A cloth filter bag in a pool cleaner needs a firm mouth, so that an owner can pull it off, rinse it and put it back. Datum: the top of the base plate, at the middle of the bag.

- Bag: polypropylene cloth, 0.5 mm thick. Its mouth is a slot shape, 280 x 49 mm inside. The cloth laps over itself in the middle of one long side, over about 10 mm, and is 0.5 mm thicker there.
- Collar on the plate: 279.4 x 48.7 mm outside, 14 mm high. The bag's mouth goes over it.
- Stops above: ribs and ears hang 11 mm above the plate, and reach in to 26.3 mm from the bag's long axis on both sides. They may hold the mouth down.
- Nearest wall: 29 mm from that axis.
- Wet, handled weekly in season; 10,000 a year.

The mouth must stay on its collar while water pushes up into the bag, and I want no clips for the owner to lose. The stops can do that work if the frame reaches under them. A ring with a 3 mm wall round the cloth is 56 mm wide at its foot. It reaches 28 mm from the axis, 1.7 mm under the stops and 1 mm clear of the wall.

Its height is 10.6 mm. With the plate shut, 0.4 mm is left under the stops, so the frame can't climb off the 14 mm collar, yet never keeps the plate from closing.

The cloth is polypropylene, so the frame is too, and the two can be welded without glue or thread. A shallow recess in one long side takes the thicker lap; without it the ring would pinch there and stand off elsewhere.

It is a plain injection moulding, parted at its foot.

The model, in build123d:

```python
"""Filter frame."""

import functools
import math
from build123d import *

BAG = (280, 49)
BAG_T = 0.5
BAG_LAP = 10
JOGGLE = 20
FRAME_H = 10.6
FRAME_T = 3
DRAFT = 0.6


def lean(height, angle=DRAFT):
    """How far a face at that angle runs out over a height."""
    return height * math.tan(math.radians(angle))


def oblong(length, width, z0, z1, draft=DRAFT):
    """A slot's shape, that size at z0, which narrows toward z1."""
    with BuildPart() as body:
        with BuildSketch(Plane((0, 0, z0), x_dir=(1, 0, 0), z_dir=(0, 0, z1 - z0))):
            SlotOverall(length, width)
        extrude(amount=abs(z1 - z0), taper=draft)
    return body.part


def pad(w, h, r, z0, z1, draft=DRAFT):
    """A rounded rectangle, w by h at z0, that narrows toward z1."""
    with BuildPart() as body:
        with BuildSketch(Plane((0, 0, z0), x_dir=(1, 0, 0), z_dir=(0, 0, z1 - z0))):
            RectangleRounded(w, h, r) if r else Rectangle(w, h)
        extrude(amount=abs(z1 - z0), taper=draft)
    return body.part


JOGGLE_AT, JOGGLE_H = BAG_LAP / 2 + 1, BAG_T + 0.02
JOGGLE_L = JOGGLE_H / lean(1, JOGGLE)


@functools.cache
def make_filter_frame():
    """Welded round the bag's mouth; it slips over the collar, and is shut in under the chassis' ribs and the motor box's ears."""
    with BuildPart() as frame:
        add(oblong(*(v + 2 * (BAG_T + FRAME_T) for v in BAG), 0, FRAME_H))
        add(oblong(*(v + 2 * BAG_T for v in BAG), FRAME_H, 0, -DRAFT), mode=Mode.SUBTRACT)
        with Locations((0, BAG[1] / 2)):  # room for the wall's lap
            add(pad(2 * (JOGGLE_AT + JOGGLE_L), 2 * (BAG_T + JOGGLE_H), 0, FRAME_H, 0, -DRAFT), mode=Mode.SUBTRACT)
    return frame.part


result = make_filter_frame()
```
